We need the underside of the head of a small crawling toy, 200,000 a year. It holds the nose and an infrared receiver, and must not turn or slip lengthwise while the receiver is wired.

In mm, x from the nose tip, y from the middle, z from the floor:
- Two 1.7 mm screws at x 12.3, y ±8.1 come up from below. Heads are 3.2 across and 1.4 high, and must not stand out underneath.
- They clamp the part to chassis lugs with their underside at z 5.9. The lugs are 1.2 thick, end at y ±10.1, and have 1.9 wide slots open outward. Above them the screws bite into posts of the head shell.
- The nose comes in from above. It is 11.3 wide at z 5.9 and ends at x 9.3. Its tabs are 1.1 thick at x 8.75, and reach y ±7.2 and down to z 4.9. The head shell, put on later, holds them down.
- The receiver, 2.5 x 5 x 6, stands at x 12.3 from z 3 and looks forward.
- A motor housing, 8.3 across, lies crosswise at x 19, z 7.2.

Keep 1.5 clear of the floor. The only steady load is the screws' clamping.

The part has to place a nose, a receiver and two screws at once, so I mould it in ABS with everything drawn straight up or down.

The hull runs from x 8.6 to 15, short of the motor housing, and its underside is at z 2. A channel down the middle lets the receiver look forward, between two 1.2 mm ribs set 5.12 mm apart. Beside the channel the hull stays solid. Notches 3.4 mm wide, open below and outward, sink the screw heads and leave 1 mm of plastic to clamp under each lug.

The front is cut away 11.4 mm wide for the nose. Pockets 1.3 mm long take its tabs with 0.1 mm on each side and carry them at z 4.9.

Two keys, 1.85 x 1.1 mm and 1 mm high, stand in the open ends of the lug slots, outside the screws. Before any screw is in, they keep the part from turning or slipping lengthwise, but it needs a rest under it. Two rounded knobs enclose the outer ends of the tab pockets.

CAD program (build123d, mm):

```python
"""Chin."""

import math
from build123d import *

LOW = (Align.CENTER, Align.CENTER, Align.MIN)
HIGH = (Align.CENTER, Align.CENTER, Align.MAX)
SIDES = (-1, 1)
NOSE = (5, 8.1)
NOSE_HALF_WIDTH = 6.2
NOSE_NECK, NOSE_TAB, NOSE_TAB_Y = 3.2, 1.1, 7.2  # two tabs hold the nose between chin and head shell
NOSE_TAB_X = NOSE[0] + NOSE_NECK + NOSE_TAB / 2
NOSE_TAB_Z = 4.9
NOSE_PLAY = 0.1
GLUE_GAP = 0.12
CLEAR_D = 1.9
HEAD_SCREW, HEAD_SCREW_Z = (12.3, 8.1), 4.9  # x and y of the pair, and the seat of their heads
PLATE = 1.0  # floor, plastic under the lugs, and height of the keys
DRAFT = 0.7
RIB = 1.2
CHIN_KEY_Y = 9.8
FLOOR_Z = 2  # underside of the chin
CHIN_TOP, CHIN_START, CHIN_END = HEAD_SCREW_Z + PLATE, 8.6, 15
CHIN_X = [7.5, 10, 12, 16]
CHIN_LEVELS = [(FLOOR_Z, [1.6, 4.9, 6.8, 8.9], PLATE, 0.8), (3.3, [3.8, 7.2, 8.8, 10.7], 0.7, 1.4), (CHIN_TOP, [7.4, 10, 10.9, 11.6], 0, 1.7)]
KNOB, KNOB_R = (9, 6.8), 2  # x and y of the pair round the ends of the tab pockets
NOSE_GAP = 2 * NOSE_HALF_WIDTH - 1
RECEIVER_X, RECEIVER_SIZE = 12.3, (2.5, 5, 6)
SCREW_HEAD_D = 3.2


def chin_hull(inside=False):
    with BuildPart() as part:
        for z, widths, above, within in CHIN_LEVELS:
            with BuildSketch(Plane.XY.offset(z + above * inside)):
                with BuildLine():
                    left, right = [Spline([(x, s * (y - within * inside)) for x, y in zip(CHIN_X, widths)]) for s in SIDES]
                    Line(left @ 0, right @ 0)
                    Line(left @ 1, right @ 1)
                make_face()
        loft()
    return part.part


screws = [(HEAD_SCREW[0], s * HEAD_SCREW[1]) for s in SIDES]
with BuildPart() as part:
    add(chin_hull())
    with BuildPart(mode=Mode.SUBTRACT):
        add(chin_hull(inside=True))
        # towers of the head screws, and two ribs for the receiver
        with Locations(*[(0, s * (HEAD_SCREW[1] + 2.2)) for s in SIDES]):
            Box(40, 10, 20, mode=Mode.SUBTRACT)
        with Locations(*[(RECEIVER_X, s * (RECEIVER_SIZE[1] + RIB + GLUE_GAP) / 2) for s in SIDES]):
            Box(RECEIVER_SIZE[0] + 0.2, RIB, 20, mode=Mode.SUBTRACT)
    with Locations((CHIN_START, 0)):
        Box(CHIN_END - CHIN_START, 30, 20, align=(Align.MIN, Align.CENTER, Align.CENTER), mode=Mode.INTERSECT)
    with BuildPart():
        with Locations(*[(KNOB[0], s * KNOB[1], CHIN_TOP) for s in SIDES]):
            Sphere(KNOB_R, arc_size2=0, align=HIGH)
        Box(2 * CHIN_END, NOSE_GAP, 20, mode=Mode.SUBTRACT)
    # notches for the heads of the screws
    with BuildSketch(Plane.XY.offset(HEAD_SCREW_Z)):
        with Locations(*[(x, y + math.copysign(2, y)) for x, y in screws]):
            SlotCenterToCenter(4, SCREW_HEAD_D + 0.2, rotation=90)
    extrude(amount=-HEAD_SCREW_Z, taper=-DRAFT, mode=Mode.SUBTRACT)
    with Locations(*screws):
        Cylinder(CLEAR_D / 2, 20, mode=Mode.SUBTRACT)
    # gap for the nose and pockets for its tabs
    Box(2 * (NOSE_TAB_X + NOSE_PLAY) + NOSE_TAB, NOSE_GAP, 20, mode=Mode.SUBTRACT)
    with Locations((NOSE_TAB_X, 0, NOSE_TAB_Z)):
        Box(NOSE_TAB + 2 * NOSE_PLAY, 2 * (NOSE_TAB_Y + NOSE_PLAY), CHIN_TOP, align=LOW, mode=Mode.SUBTRACT)
    # two keys locate it in the slots of the chassis lugs while the receiver is wired
    with BuildSketch(Plane.XY.offset(CHIN_TOP)):
        with Locations(*[(HEAD_SCREW[0], s * CHIN_KEY_Y) for s in SIDES]):
            Rectangle(CLEAR_D - 0.05, PLATE + 0.1)
    extrude(amount=PLATE, taper=3)

result = part.part
```
